A Raspberry Pi 4 B has to be held above a narrow deck in a small rover. Take as datum the point on the deck midway between the board's two rear holes. The board's 2.7 mm holes lie at 0 and 58 forward, 24.5 to each side. Soldered pins stand 2 mm below the board, and its tallest socket ends 17.1 above the board's underside. Ribs of a tray overhead come down to 24.4 above the deck. The deck is 35 wide with a window of 22 along its middle, from 24 behind the datum to 66.5 ahead. It has 3.4 holes 6 behind the datum, 11.5 to each side, in round lugs of 4.5 radius that reach into the window and leave 14 between them, and one 72.5 ahead on the centreline. The memory card sticks out at the rear middle, under the board, and is pulled by fingertip. The processor needs air from below. The board weighs about 50 g, and ten cradles are made a year.

The height is boxed in from both sides. The tray's ribs allow the board's underside at most 7.3 above the deck, while its pins need 2 over whatever lies beneath. I set the bosses at 6.4 and the plate at 3, which leaves 0.9 above the tallest socket and 1.4 under the pins. Screw heads would use up that 1.4, so the three M3 screws to the deck are countersunk flush.

The board's holes are 49 apart and the deck only 35 wide, so tapered ears reach out from a plate 32 wide to the four bosses. These are 6.4 across, with 1.8 pilots for 2.2 tapping screws.

A window as wide as the deck's lets air through. A gap 14 wide at the rear takes the fingertip under the card. The load is next to nothing; PETG is chosen for the processor's warmth. It prints flat, bosses upright, without supports.

CAD program (build123d, mm):

```python
"""Computer cradle: x forward, y to the left, z up from the deck's top. The brief's datum lies at x = -108.5, y = 0."""

from build123d import *

WALL = 3
M3_CLEAR = 3.4
PILOT_22 = 1.8
SUNK_HEAD_D = 6.72  # ISO 10642, M3
DECK_WINDOW_W = 22
CRADLE_X, CRADLE_W, CRADLE_BOSS_D, CRADLE_H = (-119, -27.5), 32, 6.4, 6.4
CRADLE_EAR_TIP, CRADLE_EAR_ROOT = 2.7, 8  # half widths
CRADLE_SCREWS, CRADLE_WINDOW_X = [(-114.5, -11.5), (-114.5, 11.5), (-36, 0)], (-100, -44)
CARD_GAP_W, CARD_GAP_END = 14, -106  # a fingertip's room under the memory card
PI_X = -112
PI_W = 56
PI_HOLES = [(x, y) for x in (3.5, 61.5) for y in (3.5, 52.5)]
ON_BASE = (Align.CENTER, Align.CENTER, Align.MIN)
PI_SCREWS = [(PI_X + x, y - PI_W / 2) for x, y in PI_HOLES]


def block(x, y, z, mode=Mode.ADD):
    """A box between two x, two y and two z."""
    with Locations((sum(x) / 2, sum(y) / 2, sum(z) / 2)):
        Box(abs(x[1] - x[0]), abs(y[1] - y[0]), abs(z[1] - z[0]), mode=mode)


def both(half):
    return (-half, half)


half, r = CRADLE_W / 2, CRADLE_BOSS_D / 2
with BuildPart() as cradle:
    with BuildSketch():
        with Locations((sum(CRADLE_X) / 2, 0)):
            Rectangle(CRADLE_X[1] - CRADLE_X[0], CRADLE_W)
        for x, y in PI_SCREWS:
            with Locations(Location((x, y), 0 if y < 0 else 180)):
                reach = abs(y) - half
                Polygon((-CRADLE_EAR_TIP, -1.2), (CRADLE_EAR_TIP, -1.2), (CRADLE_EAR_ROOT, reach), (-CRADLE_EAR_ROOT, reach), align=None)
    extrude(amount=WALL)
    block(CRADLE_WINDOW_X, both(DECK_WINDOW_W / 2), (0, WALL), Mode.SUBTRACT)  # air for the computer's underside
    block((CRADLE_X[0], CARD_GAP_END), both(CARD_GAP_W / 2), (0, WALL), Mode.SUBTRACT)
    with Locations(*PI_SCREWS):
        Cylinder(r, CRADLE_H, align=ON_BASE)
        Hole(PILOT_22 / 2, CRADLE_H)
    with Locations(*[(x, y, WALL) for x, y in CRADLE_SCREWS]):
        CounterSinkHole(M3_CLEAR / 2, SUNK_HEAD_D / 2, WALL, 90)  # flush heads, 1.4 under the computer's pins

result = cradle.part
```
